- One of two blades of a drone's lower rotor, which works about 520 mm under an upper one and in its wash. Turns anticlockwise seen from above.
- Datum: the rotor axis. The tip circle is 1,270 mm.
- Pivot: an upright 10 mm shoulder screw at 50 mm, in a pressed bush of 12 mm outside diameter. The blade swings 90° each way for storage.
- At the pivot, 14 mm of height is free between nylon washers of 20 mm. A wave washer under the lower one takes up the scatter in height and presses the blade upward. The hub's centre block comes within 16.4 mm of the pivot.
- Duty: 175 N of lift at 3,030 rpm. Forward flight and gusts make the load swing once a turn.
- The two blades must balance. Mass is costly, since it loads the pivot.
- Outdoors, with rain and grit.
- 640 a year.

Spin rules the root. A blade of about 0.3 kg, its mass centred near 245 mm, pulls with 0.3 x 0.245 x 317² = 7.4 kN. I make it one piece from eye to tip, so no joint within the blade carries this. The eye is a slice of a 32 mm ball, 14 mm thick; beside the 12 mm bore it sees about 28 MPa. It clears the hub's block by 0.4 mm at any angle.

The blade is widest, 93 mm in plan, at a radius of 215 mm and less than 4 mm thick there. Pitch falls from 24° at 165 mm to 8° at the tip. That is 2° steeper than I'd give a rotor in still air, because this one meets air already moving down. The blade rises 2.2° outward, near the line of lift and spin pull together, which takes most bending off the root.

Forged 7075-T6 gives grain along the blade for fatigue, and 640 a year pay for the dies. The ball-shaped eye draws from both halves. Milled, polished flanks set shape and balance.

The part in build123d (millimetres):

```python
"""Lower blade. The origin is the pivot, at the eye's mid-height; x runs outward and z up, and the rotor axis stands at x = -50."""

import math
from functools import cache
from build123d import *

LEAD_IN = 0.5
ROTOR_D = 1270
PIVOT_R = 50
ROOT_R = 16
ROOT_T = 14
CONE = 2.2  # the blades rise along the sum of lift and centrifugal pull, so that their roots are hardly bent
BLADE_BUSH_D = 12
CAMBER, LOWER_PITCH = 0.04, 2  # of the chord, against twisting nose-up; the lower blade is steeper, since it works in the upper one's wash
SHANK, HEEL_T = 15.5, 13  # the heel passes under the washer
BLADE_ROWS = [  # radius, leading edge, trailing edge, pitch angle, thickness
    (50, SHANK, -SHANK, 0, HEEL_T), (60, SHANK, -SHANK, 0, HEEL_T), (70, SHANK, -SHANK, 0, HEEL_T), (82, 17.5, -19.5, 6, 11.5), (98, 21, -29, 14, 9.2),
    (127, 25, -46, 21, 6.5), (165, 28, -59, 22, 4.8), (215, 30, -63, 20, 4), (265, 31, -60, 17.5, 3.7), (320, 31, -51, 15, 3.5),
    (385, 30, -40, 12.5, 3.2), (450, 29, -29, 10.5, 2.9), (510, 27, -20, 9, 2.6), (565, 24, -13, 7.5, 2.4), (605, 19, -9, 6.5, 2.3), (ROTOR_D / 2, 10, -6, 6, 2.3)]
Z = Vector(0, 0, 1)
UPRIGHT = (Align.CENTER, Align.CENTER, Align.MIN)


def drill(points, way, d, depth):
    with Locations(*[Plane(Vector(p), z_dir=way) for p in points]):
        Cylinder(d / 2, depth, align=UPRIGHT, mode=Mode.SUBTRACT)


def lead_in(points, way, d):
    with Locations(*[Plane(Vector(p), z_dir=way) for p in points]):
        Cone(d / 2 + LEAD_IN, d / 2, LEAD_IN, align=UPRIGHT, mode=Mode.SUBTRACT)


def seat(middle, way, d, length):
    """A bore right through, with a lead-in at both ends."""
    start, end = Vector(middle) - way * length / 2, Vector(middle) + way * length / 2
    drill([start], way, d, length)
    lead_in([start], way, d)
    lead_in([end], -way, d)


def aerofoil(row, hand):
    """The upper and the lower curve of a blade's section, each from the leading to the trailing edge."""
    radius, lead, trail, pitch, thick = row
    wing, rise, curves = min(1, max(0, (radius - BLADE_ROWS[2][0]) / 60)), (radius - PIVOT_R) * math.tan(math.radians(CONE)), []
    pitch += wing * LOWER_PITCH * (hand > 0)
    for side in (1, -1):
        points = []
        for k in range(13):
            s = (1 - math.cos(math.pi * k / 12)) / 2
            y, oval = lead + (trail - lead) * s, 2 * math.sqrt(s * (1 - s))
            half = thick / 2 * oval * (1 - wing + wing * (1.27 - 0.9 * s + 0.1 * s * s))
            camber = wing * CAMBER * (lead - trail) * oval ** 2
            points.append((radius - PIVOT_R, hand * y, rise + y * math.tan(math.radians(pitch)) + camber + side * half))
        curves.append(Edge.make_spline([Vector(p) for p in points], parameters=list(range(13))))
    return curves


def blade_skin(hand):
    sections = [Face(Wire(aerofoil(row, hand))) for row in BLADE_ROWS]
    with BuildPart() as skin:
        loft(sections)
    return skin.part


def blade_root(t=ROOT_T):
    """A slice of a ball, so that it draws from both dies."""
    with BuildPart() as root:
        Sphere(ROOT_R, rotation=(0, 0, 180))
        Box(2 * ROOT_R + 1, 2 * ROOT_R + 1, t, mode=Mode.INTERSECT)
    return root.part


def blade(hand):
    """One piece from eye to tip, forged, milled, polished and paired by its moment within 0.2 g m. With the drone at 409 kg and 20 m/s it bears 20 +/- 57 MPa at most, at radius 130;
    at top speed the eye takes 7.4 kN and the tip twists by 0.6 degrees; flutter lies at 4,000 rpm."""
    skin, root = blade_skin(hand), blade_root()
    with BuildPart() as piece:
        add(skin)
        add(root)
        seat((0, 0, 0), Z, BLADE_BUSH_D, ROOT_T)
    return piece.part


@cache
def make_lower_blade():
    return blade(1)  # the upper blade mirrored and 2 degrees steeper: it turns anticlockwise, so that the torques of a pair cancel


result = make_lower_blade()
```
